- A cap that hides the fixing screw in the middle of an outdoor control dial.
- Pocket in the dial: 50 mm across, 1.4 deep.
- Two slots in the pocket's floor, opposite each other, 5.8 wide and from radius 13.4 to 16.25.
- Beside each slot a ledge starts at radius 16.3 to 16.4; its underside lies 12 below the dial's top.
- Must not stand proud of the dial, where it would catch a glove.
- Service staff must get it off and on again without damage or special tools.
- Sun and rain; no load but fingers.
- 20,000 a year, matched in colour and weathering to an ASA dial.

ASA weathers like the dial around it, and one moulding with its own hooks needs no glue or screw.

The disc is 49.5 across and 1.3 thick, so it sits 0.1 below the dial's top with a gap of 0.25 round it. Two hooks 5 wide reach down through the slots. Their barbs catch the ledges by about 0.5. On the way in, the slots' edges bend them by about 0.7. Over a free length of 11 and a root 1.4 thick, that strains them by 1.5 × 1.4 × 0.7 / 11² = 1.2%, which ASA stands repeatedly.

The barbs' upper faces slope at about 42°, so a pull releases them. A notch 4 wide in the edge takes a small screwdriver. But the disc's edge lies only 0.2 above the pocket's floor, while a small blade is about 0.5 thick; it would slip or gouge a plain edge. So the disc's underside is bevelled at the notch, over its full width, 0.6 high at the notch's inner wall and running out 1.5 further in. That gives the blade 0.8, and leaves a lip 0.5 thick for it to lift.

On the opposite edge a flat 0.4 deep holds the gate, so its vestige can't rub in the pocket.

The model, in build123d:

```python
"""Dial face. z points up along the dial's axis, and the dial's top lies at z = 221."""

from math import radians, tan
from build123d import *

CUT = Mode.SUBTRACT
GATE_FLAT = 0.4  # a rim that sits in a recess is set back at its gate, so that the vestige clears
DIAL_FACE_D = 49.5
DIAL_FACE_Z, FACE_HOOK_R, FACE_CATCH_Z = (219.6, 220.9), 16, 209


def outline(points, radius=0):
    """A flat face through corners (x, y) or (x, y, radius)."""
    if sum(a[0] * b[1] - b[0] * a[1] for a, b in zip(points, [*points[1:], points[0]])) < 0:
        points = points[::-1]
    face = Face(Wire.make_polygon([p[:2] for p in points]))
    for p in points:
        if r := p[2] if len(p) > 2 else radius:
            face = face.fillet_2d(r, [face.vertices().sort_by_distance((p[0], p[1], 0))[0]])
    return face


def inset(points, by):
    """The corners (x, y, radius) of an outline, moved inward."""
    turn = 1 if sum(a[0] * b[1] - b[0] * a[1] for a, b in zip(points, [*points[1:], points[0]])) > 0 else -1
    moved = []
    for a, b, c in zip([points[-1], *points], points, [*points[1:], points[0]]):
        u, v = (Vector(q[0] - p[0], q[1] - p[1]).normalized() for p, q in ((a, b), (b, c)))
        shift = Vector(-u.Y - v.Y, u.X + v.X) * (turn * by / (1 + u.dot(v)))
        convex = 1 if u.cross(v).Z * turn > 0 else -1
        moved.append((b[0] + shift.X, b[1] + shift.Y, max(b[2] - convex * by, 0.4) if len(b) > 2 and b[2] else 0))
    return moved


def box(x0, x1, y0, y1, radius=0):
    return [(x0, y0, radius), (x1, y0, radius), (x1, y1, radius), (x0, y1, radius)]


def prism(corners, z0, z1, draft=1.0):
    """The outline at z0, drawn to z1 and narrowing by the draft on the way."""
    if not draft:
        return Solid.extrude(outline(corners).moved(Pos(0, 0, z0)), (0, 0, z1 - z0))
    ends = (outline(corners).moved(Pos(0, 0, z0)), outline(inset(corners, abs(z1 - z0) * tan(radians(draft)))).moved(Pos(0, 0, z1)))
    return Solid.make_loft([end.outer_wire() for end in ends], ruled=True)


def turned(profile, at=(0, 0)):
    """A profile of (radius, z) or (radius, z, corner radius), revolved about z."""
    return Solid.revolve(Plane.XZ * outline(profile), 360, Axis.Z).moved(Location((at[0], at[1], 0), (0, 0, 53)))


def gate_flat(r, z0, z1):
    """What the flat for the gate takes off a round rim, on its +x side."""
    return prism(box(r - GATE_FLAT, r + 2, -r, r), z0, z1, -1)


def across(face, y0, y1):
    """A face drawn in side view (x, z), from y0 to y1."""
    return Solid.extrude(Plane.XZ.offset(-y0) * face, (0, y1 - y0, 0))


def spun(shape, count, start=0):
    return [shape.rotate(Axis.Z, start + 360 * k / count) for k in range(count)]


barb = 0.9

(low, high), r, z = DIAL_FACE_Z, FACE_HOOK_R, FACE_CATCH_Z
hook = [(r - 1.3, low + 0.3), (r + 0.1, low + 0.3), (r - 0.05, z + 0.3), *([(r + barb, z - 0.55), (r + barb, z - 0.9)] if barb else []), (r - 0.3, z - 2.6), (r - 1.1, z - 2.6)]
with BuildPart() as face:
    add(turned([(0, low), (r - 2, low), (DIAL_FACE_D / 2, low + 0.2), (DIAL_FACE_D / 2 - 0.1, high), (0, high)]))
    add(spun(across(outline(hook), -3, 3) & prism(box(r - 3, r + 3, -2.5, 2.5), high, z - 4, 0.6), 2, 90))
    add(prism(box(-DIAL_FACE_D / 2 - 1, 1 - DIAL_FACE_D / 2, -2, 2), high + 1, low - 1), mode=CUT)
    add(prism(box(-DIAL_FACE_D / 2 - 3, 2.8 - DIAL_FACE_D / 2, -3.8, 3.8), low, low + 0.8, 67), mode=CUT)  # a bevel that lets the screwdriver in under the disc
    add(gate_flat(DIAL_FACE_D / 2, low, high + 1), mode=CUT)

result = face.part
```
